We need the core that ties a monitor arm's post to its base. Take the base's flat top as z = 0, on the post's axis.

- Base: cast aluminium, 7 mm thick here and open below. It has three 6.6 mm holes, 6.5 mm from the axis at 90, 210 and 330 degrees, for M6 x 16 button-head screws from below.
- Collar: stands on the base round your part, with a reamed 25 mm bore and an outside radius of 17.7 mm at the set screw. An M6 x 6 set screw goes through its wall at z = 7 and must not stand out of it. The collar must not lift or turn, but may be locked at any angle.
- The arm's swivel comes down the same bore to z = 19.5.

An 8 kg screen bends the joint with 50 N m, and someone leaning on it with about 110. Dry indoor use; 100,000 a year.

The part is round, with one groove and three tapped holes, so it is turned from free-cutting steel bar, drilled and tapped in a jig, and zinc plated. It is 24.95 mm across for a sliding fit in the collar, and 19 mm high, which leaves 0.5 mm under the swivel.

The groove runs all round, so the collar can be locked at any angle. It is centred at 7 mm and 6.6 mm wide for the 6 mm screw. Its root is 22 mm across: the set screw then ends 17 mm from the axis, 0.7 mm inside the collar.

Tipping about the foot's edge, the worst-placed M6 screw pulls about 1.9 kN at 50 N m and 4.1 kN at 110. The threads are 11 mm deep, and the screws engage 16 − 7 = 9 mm, one and a half diameters. Between thread and groove 1.5 mm of steel remains. Both ends have 0.5 mm chamfers to enter the bore.

The part in OpenSCAD (millimetres):

```openscad
// Base spigot.

$fn = 96;

SLIP = 0.05;
TAP_DRILL = [[3, 2.5], [4, 3.3], [5, 4.2], [6, 5], [8, 6.8], [10, 8.5]];
lock_level = 7;
socket_d = 25;
stud_l = 19;
groove_w = 6.6;
stud_groove_d = 22;
stud_circle = 6.5;
stud_depths = [11, 13];
eps = 0.01;

// A profile of [r, z] points revolved about z.
module turned(profile) {
    rotate_extrude() polygon(profile);
}

// A blind tapped hole below z = 0, with its drill point.
module tapped(d, thread, depth) {
    r = lookup(d, TAP_DRILL) / 2;
    turned([
        [0, eps], [d / 2, eps], [d / 2, -thread],
        [r, -thread], [r, -depth], [0, -depth - 0.6 * r],
    ]);
}

// A chamfered pin on z = 0 with a set screw's groove.
module grooved_pin(d, length, groove_level, root_d) {
    r = d / 2;
    low = groove_level - groove_w / 2;
    high = groove_level + groove_w / 2;
    turned([
        [0, 0], [r - 0.5, 0], [r, 0.5],
        [r, low], [root_d / 2, low], [root_d / 2, high], [r, high],
        [r, length - 0.5], [r - 0.5, length], [0, length],
    ]);
}

module stud_holes() {
    for (i = [0:2])
        rotate(90 + i * 120)
            translate([stud_circle, 0, 0])
                rotate([180, 0, 0])
                    tapped(6, stud_depths[0], stud_depths[1]);
}

difference() {
    grooved_pin(socket_d - SLIP, stud_l, lock_level, stud_groove_d);
    stud_holes();
}
```
